Job: close the round opening through which an arm's main screws are tightened, on the side that faces the work.

- The opening is Ø236 in a flat, upright 12 mm steel plate.
- Eighteen M6 threads surround it on Ø256, evenly spaced, the first at the top.
- Large work turns close by, so nothing may stand more than 20 mm off the plate.
- Weld spatter lands on it, and work being loaded by crane may strike it.
- It comes off for service, so the screws must still turn after years of spatter.

One to a machine, 100 machines a year.

Spatter and knocks decide this one. A thin sheet would dent into the opening, so I use an 8 mm disc of S235. Raised screw heads would take the knocks and collect spatter round their sides, so the heads are countersunk; their sockets still have to be picked clean. The 13.6 mm countersinks are 3.5 deep, which leaves 4.5 mm of plate under each head; a 3 mm sheet couldn't hold them. The whole cover stands 8 mm off the arm.

At Ø280 it overlaps the opening by 22 mm all round and leaves 12 mm from the screw circle to the rim.

The disc is laser-cut, then drilled and countersunk at the eighteen places. It has no other features, and even spacing lets it go on in any of eighteen positions.

The part in build123d (millimetres):

```python
"""Round cover."""

from math import cos, radians, sin
from build123d import *

CLEAR = {6: 6.6, 8: 9, 10: 11, 12: 13.5, 16: 17.5}  # ISO 273 medium
UP = (Align.CENTER, Align.CENTER, Align.MIN)


def polar(radius, angle):
    return radius * cos(radians(angle)), radius * sin(radians(angle))


def circle_of(diameter, angles):
    return [polar(diameter / 2, a) for a in angles]


def spaced(count, first=0):
    return [first + 360 * k / count for k in range(count)]


ROUND_COVER_D = 280
ROUND_COVER_T = 8
ROUND_COVER_SCREWS, COUNTERSINK_D = circle_of(256, spaced(18, 90)), 13.6

with BuildPart() as cover:
    Cylinder(ROUND_COVER_D / 2, ROUND_COVER_T, align=UP)
    with Locations(*[(x, y, ROUND_COVER_T) for x, y in ROUND_COVER_SCREWS]):
        CounterSinkHole(CLEAR[6] / 2, COUNTERSINK_D / 2, counter_sink_angle=90)

result = cover.part
```
